- Clamps the rubber liner of a shower hose on a barbed brass tail, tight against water.
- Depths run from the underside of the tail's flange.
- Tail: Ø8 stem, 12 mm long; Ø8.6 barbs whose steep backs end at 1.5, 5.0 and 8.5. Below each crest is a long cone, which narrows to Ø8 over 2.6 mm.
- Liner: EPDM, Ø8 × Ø10.5, slid over the stem.
- Outside: the hose's metal casing, bore Ø11.8, is drawn over the finished joint.
- Proof pressure 16 bar, water up to 70 °C. The pressure pulls the liner off with about 80 N.
- 12,000 joints a year.

Between liner and casing there is only 0.65 mm a side, so the clamp must be a thin tube. A length of soft brass C260 tube with a 0.4 mm wall slides over the liner and is ductile enough to be crimped in place.

Outside it is 11.5 mm, which leaves 0.15 mm a side to the casing. Its 10.7 mm bore clears the liner by 0.1 mm a side. It is 11 mm long and ends 1 mm short of the stem's tip.

Two beads, 0.5 mm deep, are pressed in at 4.5 and 8.0 mm. Each pushes the rubber in behind a barb, so the liner has to climb the barb to come off. Under a bead 0.85 mm is left at the foot of the barb's back, but only 0.72 mm at the bead's upper edge, where the stem's cone has widened to Ø8.25. For a wall of 1.25 mm that is a squeeze of 32 to 42 %, and over the barb's crest it is up to 39 %. That is more than rubber likes over the years; I accept it for the hold, and the joint's life is to be tested.

The model, in FreeCAD:

```python
"""Liner ferrule."""

import FreeCAD as App
import Part
from FreeCAD import Vector

BARB_L = 3.5
FERRULE_D, FERRULE_T, FERRULE_L, FERRULE_DIP, FERRULE_BEADS = 11.5, 0.4, 11, 0.5, (4.5, 4.5 + BARB_L)  # as crimped


def beaded(r, dip, beads, length):
    """The corners of a tube's wall, downward, with a bead crimped in at each depth."""
    return [*[(r - sunk, step - depth) for depth in beads for sunk, step in ((0, 1.3), (dip, 0.6), (dip, -0.6), (0, -1.3))], (r, -length)]


outside = [(FERRULE_D / 2, 0), *beaded(FERRULE_D / 2, FERRULE_DIP, FERRULE_BEADS, FERRULE_L)]
inside = [(r - FERRULE_T, z) for r, z in outside[::-1]]

# each bead presses the liner in behind a barb of the tail
profile = Part.makePolygon([Vector(r, 0, z) for r, z in outside + inside + outside[:1]])
result = Part.Face(profile).revolve(Vector(0, 0, 0), Vector(0, 0, 1), 360)
Part.show(result)
```
